Three of these in a row, 4,500 a year, form the magnetic heart of a six-pole rotor, each carrying six flat-backed magnets 13.4 mm wide, 3.55 mm thick and 30 mm long. The magnets' curved faces lie 16.05 mm from the axis, and each passes 0.33 mWb into the core, half of it turning to either neighbour. The core is bonded on a 15.97 mm shaft and hands it 3 N m through a 5 mm wide key, whose top stands 10 mm from the axis and which covers at least 22.5 mm of the core's length at full height; the room is dry.

Six flat-backed magnets want six flats, and 16.05 - 3.55 mm puts them 12.5 mm from the axis. That is bright hexagon bar of 25 mm, so the outside needs no machining. The core is sawn from soft free-cutting steel, faced, bored and broached. Solid steel will do, because the magnets' flux hardly changes as the rotor turns.

Each flat is 14.4 mm wide, which leaves 0.5 mm at either side of a magnet. The bore is 16 mm, giving the compound 0.03 mm on the diameter.

The keyway lies under a corner, where 4.1 mm of steel remain on its centreline, but only 2.3 mm from its top edges to the flats; under a flat it would be 2.2 mm, so the thinnest steel is much the same. Half a magnet's flux passes the corner. At the magnet's edge, where 3.9 mm remain, it gives 0.165 mWb / (30 × 3.9 mm²) = 1.4 T, below saturation. At the 2.3 mm only 0.074 mWb has gathered, which gives 1.1 T. The key's flank carries 3 N m / 9 mm = 333 N on about 22.5 × 2 mm, or 7 MPa. Chamfers of 0.5 mm lead the core onto the shaft.

CAD program (CadQuery, mm):

```python
"""Rotor core."""

import math

import cadquery as cq

LEAD_IN = 0.5  # chamfer on what is pushed into a seat
KEY_W = 5
KEY_TOP = 10.3
POLES = 6
CORE_L = 30
CORE_AF = 25
CORE_BORE = 16

core = (
    cq.Workplane("XY")
    .polygon(POLES, CORE_AF / math.cos(math.pi / POLES))
    .circle(CORE_BORE / 2)
    .extrude(CORE_L)
    .edges("%CIRCLE")
    .chamfer(LEAD_IN)
)
keyway = cq.Workplane("XY").box(KEY_TOP, KEY_W, CORE_L, centered=(False, True, False))

result = core.cut(keyway)
```
